Two side gates guard each press brake, and each gate needs an upright on its hinged edge: 600 a year.

The gate's frame is 875 mm high and 340 mm wide. Its top and bottom rails are 30 mm square tube, cut at 45° where they meet the upright.

Two hinges lie flat on the gate's outside, on the upright's centre line, 318 mm above and below mid-height. Each takes two M4 screws, 16 mm above and below the hinge's middle, put in from outside.

The gate weighs about 8 kg. Somebody will lean on its free edge, so reckon with 300 N downward there. It stands in a workshop with dust and oil mist, and is coated together with the frame.

To meet the rails flush, the upright is the same 30 mm square tube, with a 3 mm wall in S235 that welds easily. It is sawn to 875 mm on its outer side, with 45° ends. The mitres leave no open tube ends to collect dust.

Leaning and weight turn the gate about its hinges with 300 × 340 + 80 × 170 = 116 000 N·mm. Spread over the 636 mm between hinges, that pulls or pushes each with 182 N, or 91 N per screw, besides 95 N of downward load.

The inside of the tube cannot be reached for nuts, and 3 mm of wall gives an M4 screw only four turns. So four 6 mm holes are drilled through the wall under the hinges for blind rivet nuts, 302 and 334 mm above and below the middle.

The model, in build123d:

```python
"""Hinge stile."""

from build123d import *

SIDES = (-1, 1)  # lower, upper
GUARD_H = 875
GUARD_TUBE = 30
GUARD_WALL = 3
GATE_HINGE_ZS = (-318, 318)
RIVET_NUT_D = 6
HINGE_SCREW_Z = 16
GATE_SCREW_ZS = [z + s * HINGE_SCREW_Z for z in GATE_HINGE_ZS for s in SIDES]
CUT = Mode.SUBTRACT
WAY = {"x": (1, 0, 0), "y": (0, 1, 0), "z": (0, 0, 1), "-x": (-1, 0, 0), "-y": (0, -1, 0), "-z": (0, 0, -1)}
CENTRE = [(0, 0)]


def across(axis, where):
    return {"x": Plane.YZ.offset(where), "y": Plane.XZ.offset(-where), "z": Plane.XY.offset(where)}[axis]


def outline(corners):
    """A sketch through corners (u, v) or (u, v, radius)."""
    if sum(a[0] * b[1] - b[0] * a[1] for a, b in zip(corners, [*corners[1:], corners[0]])) < 0:
        corners = corners[::-1]
    with BuildSketch() as sketch:
        Polygon(*[c[:2] for c in corners], align=None)
        for u, v, radius in (c for c in corners if len(c) == 3 and c[2]):
            fillet(sketch.vertices().sort_by_distance((u, v, 0))[0], radius)
    return sketch.sketch


def oblong(u0, u1, v0, v1, radius=0):
    return outline([(u0, v0, radius), (u1, v0, radius), (u1, v1, radius), (u0, v1, radius)])


def prism(axis, section, start, end, mode=Mode.ADD):
    section = outline(section) if isinstance(section, list) else section
    extrude(across(axis, min(start, end)) * section, abs(end - start), dir=WAY[axis], mode=mode)


def boss(axis, d, start, end, places=CENTRE, mode=Mode.ADD):
    with BuildSketch() as rounds:
        with Locations(*places):
            Circle(d / 2)
    prism(axis, rounds.sketch, start, end, mode)


def bore(axis, d, start, end, places=CENTRE):
    boss(axis, d, start, end, places, CUT)


def mitred_tube(length):
    """Square tube along z about its middle; its long side lies in x = 0 and its short side toward +x."""
    half = GUARD_TUBE / 2
    prism("z", oblong(0, GUARD_TUBE, -half, half, GUARD_WALL + 1), -length / 2, length / 2)
    prism("z", oblong(GUARD_WALL, GUARD_TUBE - GUARD_WALL, GUARD_WALL - half, half - GUARD_WALL, 1), -length / 2, length / 2, CUT)
    for s in SIDES:
        prism("y", [(-1, s * (length / 2 + 1)), (GUARD_TUBE + 1, s * (length / 2 + 1)), (GUARD_TUBE + 1, s * (length / 2 - GUARD_TUBE - 1))], -half, half, CUT)


half = GUARD_TUBE / 2
with BuildPart() as stile:
    mitred_tube(GUARD_H)
    bore("y", RIVET_NUT_D, half - GUARD_WALL, half, [(half, z) for z in GATE_SCREW_ZS])

result = stile.part
```
